- The axle of a sprung finger that holds microscope slides. It is fast to the finger and swings 30° with it.
- Datum: the pivot's axis, and the finger's top face (z = 0).
- Finger: stainless, 1 thick, with a 3.8 hole, countersunk at 90° to 4.6 on its underside. Nothing may stand out below.
- Bearing: a stainless cap with a 5.0 bore, from z 0.1 to 3.4.
- On top: a 0.3 washer round the axle, then a disc that must seat on the axle at z 3.7, so that the finger hangs free.
- An M2.5 screw comes down through the disc and ends at z 0.3.
- Side load: up to 17 N from the finger's spring when open.
- Little or no grease, because slides lie close by.
- One per stage, 400 a year.

The axle turns almost dry in a stainless bore. Stainless on stainless can seize, so I turn the post from brass, which also spreads easily when it is staked.

The body is 4.96 across, which gives 0.04 of play in the bore. At 17 N over 3.3 x 5 mm of bearing the pressure is about 1 N/mm², low enough for slow swings by hand. The body is 3.7 high. Its upper end, not the cap, carries the disc, so tightening the screw can't clamp the finger. A 0.2 chamfer leads it into the bore.

Below the shoulder a 3.8 spigot passes through the finger. It is turned 0.16 too long, and that metal is spread into the countersink until it lies flush. This takes no height, where a nut or a screw head would scrape on the table.

The M2.5 thread runs right through, which is easier to tap than a blind hole and lets the chips out.

CAD program (CadQuery, mm):

```python
"""Pivot post, drawn as staked. z = 0 is the finger's top face."""

import cadquery as cq

FINGER_T = 1
STRIP_T = 2
CAP_H = 1.8
CAP_SKIRT, FINGER_PLAY = STRIP_T + 0.1, 0.1  # the finger runs under the cap's skirt, so that only turned sizes set its play
CAP_RECESS = (7.2, 0.6)
THRUST_WASHER = (5.1, 7, 0.3)
POST_D = 5
POST_STAKE = 3.8
STAKE_SINK = 0.4


def turned(*corners):
    """A body of revolution about z through the corners (r, z)."""
    return cq.Workplane("XZ").polyline(corners).close().revolve(360, (0, 0, 0), (0, 1, 0))


DISC_SEAT = CAP_H - CAP_RECESS[1] + THRUST_WASHER[2]
POST_H = CAP_SKIRT + FINGER_PLAY + DISC_SEAT


def stake_end(d, staked, bore_d=0):
    """The spigot that goes through the finger: spread into its countersink, or as turned."""
    r = d / 2
    if staked:
        return (r + STAKE_SINK, -FINGER_T), (r, STAKE_SINK - FINGER_T), (r, 0)
    spare = STAKE_SINK ** 2 * (r + STAKE_SINK / 3) / (r ** 2 - (bore_d / 2) ** 2)
    return (r, -FINGER_T - round(spare, 2)), (r, 0)


staked = True

r, end = POST_D / 2 - 0.02, stake_end(POST_STAKE, staked, 2.5)
post = turned((1.25, end[0][1]), *end, (r, 0), (r, POST_H - 0.2), (r - 0.2, POST_H), (1.25, POST_H))

result = post
```
